Standard forks hang on the upper of two bars and lean against this lower one. The bars shift 50 mm to each side as one carrier on a forklift's tilting plate.

- The front lower edge follows ISO 2328 class 2: a lip 16 mm thick and 13 mm high, behind which the forks' lower hooks reach.
- Two forks, each 100 mm wide, are centred 225 mm from the middle. Each presses the bar back with about 11 kN.
- Behind the bar, a plastic slideway 660 mm long takes that force, from 38 to 88 mm above the bar's lower edge.
- The carrier is 900 mm wide and 40 mm deep between forks and slideway. 60 a year.
- Two safety hooks come against the back, each with two M10 screws that reach in 20 mm: at ±250 and ±290, 25.5 mm up.
- A sensor bracket has two M6 screws that reach in 10 mm: 49 and 71 mm left of the middle, seen from behind the truck, 23 mm up.

The forks press at ±225 mm. Even fully shifted, their outer edges lie 325 mm from the middle, just within the 660 mm slideway. Their force therefore passes straight through the bar and hardly bends it. What the bar must do is hold a standard profile and cover the slideway.

It starts as S355 flat bar, 100 × 40 mm, sawn to 900 mm. The 100 mm height covers the slideway's band, which ends at 88 mm, with 12 mm to spare. One straight milling cut, 24 mm wide and 13 mm deep along the lower back edge, leaves the 16 × 13 mm lip. That suits a small series better than a special rolled profile.

The threads are blind, so the front stays smooth where the forks lean. Four M10 holes are 24 mm deep and two M6 holes 14 mm, each 4 mm deeper than its screw. The bar's plain upper edge is left for welding to the carrier's uprights.

CAD program (build123d, mm):

```python
"""Lower fork bar, drawn upside down: z = 0 is the edge with the lip, which lies lowest in the truck.
Seen from behind the truck, +x then points left; y runs from the slideway to the forks."""

from build123d import *

SIDES = (1, -1)  # left, right in the truck
TILT_PLATE = (660, 321)
WEAR = 5
FORK = (100, 40, 1070)
FORK_Z = 50
BARS, BARS_UP, LIP, FORK_BAR = 407, 76, (16, 13), (900, 40, 100)  # ISO 2328 class 2A
BARS_Z = FORK_Z + BARS_UP + BARS / 2
SHIFT_HOOK_X = 270
TAB_SCREWS = [(-11, 49), (11, 49)]
PALLET_SENSOR = (-60, FORK_Z + FORK[1] + 10)
KEEPER_PLAY = 1.5
KEEPER_SCREWS = [(-20, 11), (20, 11)]
KEEPER_Z = TILT_PLATE[1] / 2 + WEAR + KEEPER_PLAY
CUT = Mode.SUBTRACT


def discs(d, *spots, mode=Mode.ADD):
    with Locations(*spots):
        Circle(d / 2, mode=mode)


def block(x0, x1, y0, y1, z0, z1, mode=Mode.ADD):
    with Locations((x0, y0, z0)):
        Box(x1 - x0, y1 - y0, z1 - z0, align=Align.MIN, mode=mode)


length, depth, height = FORK_BAR
with BuildPart() as bar:
    block(-length / 2, length / 2, 0, depth, -height, 0)
    block(-length / 2, length / 2, 0, depth - LIP[0], -LIP[1], 0, CUT)
    with BuildSketch(Plane.XZ):
        discs(10, *[(s * SHIFT_HOOK_X + x, KEEPER_Z - BARS / 2 + z) for s in SIDES for x, z in KEEPER_SCREWS])
    extrude(amount=-24, mode=CUT)
    with BuildSketch(Plane.XZ):
        discs(6, *[(-PALLET_SENSOR[0] - x, BARS_Z - BARS / 2 - PALLET_SENSOR[1] - z) for x, z in TAB_SCREWS])
    extrude(amount=-14, mode=CUT)

result = bar.part
```
